Design the bracket that holds the rear eye of a linear actuator in an ankle trainer. The eye is 12 mm wide, has a radius of 7 mm and turns on a 6 mm pin. The pin's centre is 8 mm from the flat inner face of a 3 mm end plate, which offers a flat 34 mm high. On the other side, the actuator's case begins 8 mm from the pin's centre with a flat face 34 mm high. In use the actuator leans 3.5° to 8.5° from square to the plate, always the same way. The bracket takes 770 N at worst, pushing or pulling, and the outside of the end plate must stay flush. 2,000 a year, indoors.

The pin should be held on both sides of the eye, so the bracket is a fork. Its side outline is constant, so I saw 24 mm slices from a 6061-T6 extrusion and machine only the fork, pin hole, window and threads.

A gap of 12.5 mm takes the eye and leaves ears 5.75 mm thick. Bearing on the pin is 770 / (2 × 5.75 × 6) = 11 MPa.

The pin lies 8 mm from the plate and the eye's radius is 7 mm, so the eye reaches into the bridge that joins the ears. A window of 12.5 × 17 mm lets it turn there. The outline tapers toward the actuator: a square nose of the full 31 mm height would touch the leaning case.

Four M3 threads go through the 7 mm bridge, for countersunk screws from outside. The ears pull 4.6 mm outside the screw lines: 385 N × 4.6 mm = 1.8 N m, or 27 MPa in the bridge at the threads.

The part in FreeCAD (millimetres):

```python
"""Anchor. A fork about the actuator's rear eye, cut from an extruded section."""

import FreeCAD as App
import Part
from FreeCAD import Vector

NEAR, FAR = -1, 1
SIDES = (NEAR, FAR)
SHEET = 3
WEB_OUT = 231
WEB_TOP = -4
WEB_BOTTOM = -52
WEB_IN = WEB_OUT - SHEET
WEB_MIDDLE = (WEB_TOP + WEB_BOTTOM) / 2
ANCHOR_EYE = (WEB_IN - 8, WEB_MIDDLE)
EYE_D = 6
EYE_RADIUS = 7
FORK_GAP = 12.5
FORK_WIDTH = 24
ANCHOR_LENGTH, ANCHOR_BRIDGE, ANCHOR_WINDOW, ANCHOR_CORNER, ANCHOR_THREAD, ANCHOR_SCREWS = 31, 7, 17, 2, 3, (9, 23)

ANCHOR_HOLES = [(a * ANCHOR_SCREWS[0] / 2, b * ANCHOR_SCREWS[1] / 2) for a in SIDES for b in SIDES]
ANCHOR_BASE = WEB_IN - ANCHOR_EYE[0]
ANCHOR_PROFILE = [(ANCHOR_BASE, -ANCHOR_LENGTH / 2), (ANCHOR_BASE, ANCHOR_LENGTH / 2), (ANCHOR_BASE - ANCHOR_BRIDGE, ANCHOR_LENGTH / 2),
                  (-EYE_RADIUS, 4), (-EYE_RADIUS, -4), (ANCHOR_BASE - ANCHOR_BRIDGE, -ANCHOR_LENGTH / 2)]

points = [Vector(x, -FORK_WIDTH / 2, z) for x, z in ANCHOR_PROFILE]
anchor = Part.Face(Part.makePolygon(points + points[:1])).extrude(Vector(0, FORK_WIDTH, 0))
nose = [e for e in anchor.Edges
        if abs(e.CenterOfMass.x + EYE_RADIUS) < 1e-4 and abs(e.Length - FORK_WIDTH) < 1e-4]
anchor = anchor.makeFillet(6, nose)

eye = Part.makeCylinder(EYE_D / 2, FORK_WIDTH + 2, Vector(0, -FORK_WIDTH / 2 - 1, 0), Vector(0, 1, 0))
anchor = anchor.cut(eye)

gap = Part.makeBox(2 * EYE_RADIUS, FORK_GAP, ANCHOR_LENGTH,
                   Vector(ANCHOR_BASE - ANCHOR_BRIDGE - 2 * EYE_RADIUS, -FORK_GAP / 2, -ANCHOR_LENGTH / 2))
anchor = anchor.cut(gap)

window = Part.makeBox(ANCHOR_BRIDGE, FORK_GAP, ANCHOR_WINDOW,
                      Vector(ANCHOR_BASE - ANCHOR_BRIDGE, -FORK_GAP / 2, -ANCHOR_WINDOW / 2))
window = window.makeFillet(ANCHOR_CORNER, [e for e in window.Edges if abs(e.Length - ANCHOR_BRIDGE) < 1e-4])
anchor = anchor.cut(window)

for y, z in ANCHOR_HOLES:
    anchor = anchor.cut(Part.makeCylinder(ANCHOR_THREAD / 2, ANCHOR_BRIDGE,
                                          Vector(ANCHOR_BASE - ANCHOR_BRIDGE, y, z), Vector(1, 0, 0)))

result = anchor.removeSplitter()
Part.show(result)
```
